A grill's lid turns on two hinges, and this half, fixed to the lid, must also stop it at 100° open. Take the 6 mm pin's axis as datum, lid shut. The lid's back wall is 15 mm in front of it, with M6 bolts 30 and 111 mm up. The half fixed to the firebox has cheeks 32 mm apart inside; between them its upright web faces rearward, 18 mm in front of the axis, from 3 mm to 165 mm below it. The lid weighs about 8 kg, with its centre of mass 290 mm from the axis, and rests nearly 40° past balance. A hand may also push back with 90 N at 600 mm. It works outdoors, close to heat; 40,000 a year.

Stop and pivot can share one piece if the cheeks that carry the pin run on as tails. I make a channel from 2 mm 430 stainless, cut and folded in a progressive die and tumbled.

It is 29 mm wide outside, 1.5 mm clear of the other half's cheeks on each side. The holes are 6.4 mm on the 6 mm pin. The web lies on the lid and spreads its two bolts 81 mm apart; below it only the cheeks continue, so they can pass the firebox half.

At 100° the tails' straight edges meet the firebox half's web, about 19 mm below the axis. Lid and hand give 14 + 54 = 68 Nm, so 34 Nm per hinge. That is about 1,760 N on two edges of 9.4 × 2 mm, or 47 MPa. The stop adds no part and needs no adjusting.

CAD program (CadQuery, mm):

```python
"""Upper hinge. The tails of its cheeks bear on the lower hinge's web when the lid is open."""

import math
import cadquery as cq

PLATE = 2.0
M6_HOLE = 6.6
HALF_D = 260
HINGE_Y = 280
LID_OPEN = 100
LID_BACK = -15
HINGE_W = 36
HINGE_PIN_D = 6
UPPER_BOLTS = (30, 111)
LEAF_END = 15  # past the far bolt


def channel(web_y, width, height, t, length):
    """Folded channel, its web's outer face at web_y and its cheeks towards +y."""
    outer = (
        cq.Workplane("XY", origin=(0, web_y, 0))
        .box(width, height, length, centered=(True, False, True))
        .edges("|Z and <Y")
        .fillet(2 * t)
    )
    inner = (
        cq.Workplane("XY", origin=(0, web_y + t, 0))
        .box(width - 2 * t, height, length, centered=(True, False, True))
        .edges("|Z and <Y")
        .fillet(t)
    )
    return outer.cut(inner)


def rounded(points, radii, width):
    """An outline in YZ with a radius at each corner, extruded to both sides."""
    body = cq.Workplane("YZ").polyline(points).close().extrude(width, both=True)
    for (y, z), r in zip(points, radii):
        if r:
            body = body.edges(cq.selectors.NearestToPointSelector((0, y, z))).fillet(r)
    return body


def hinge_half(web_y, width, outline, radii, bolts):
    """A channel on the wall at web_y, its cheeks cut to the outline, about the hinge's axis."""
    pin_hole = cq.Workplane("YZ").circle((HINGE_PIN_D + 0.4) / 2).extrude(width, both=True)
    bolt_holes = cq.Workplane("XZ").pushPoints([(0, z) for z in bolts]).circle(M6_HOLE / 2).extrude(width)
    return (
        channel(web_y, width, 60, PLATE, 400)
        .intersect(rounded(outline, radii, width))
        .cut(pin_hole)
        .cut(bolt_holes)
    )


def turned(point, angle):
    x, y = point
    c, s = math.cos(math.radians(angle)), math.sin(math.radians(angle))
    return (x * c - y * s, x * s + y * c)


web, top = HALF_D - HINGE_Y + PLATE + 0.05, UPPER_BOLTS[1] + LEAF_END
tail = [turned(p, LID_OPEN) for p in ((web, -14), (web, -27), (web + 12, -27))]
outline = [(LID_BACK, top), (LID_BACK, 16), (LID_BACK + 6, 16), (LID_BACK + 6, -9), *tail, (9, 16), (LID_BACK + 12, top)]

result = hinge_half(LID_BACK, HINGE_W - 2 * PLATE - 3, outline, [0, 0, 1.5, 7, 3, 3, 3, 10, 4], UPPER_BOLTS)
```
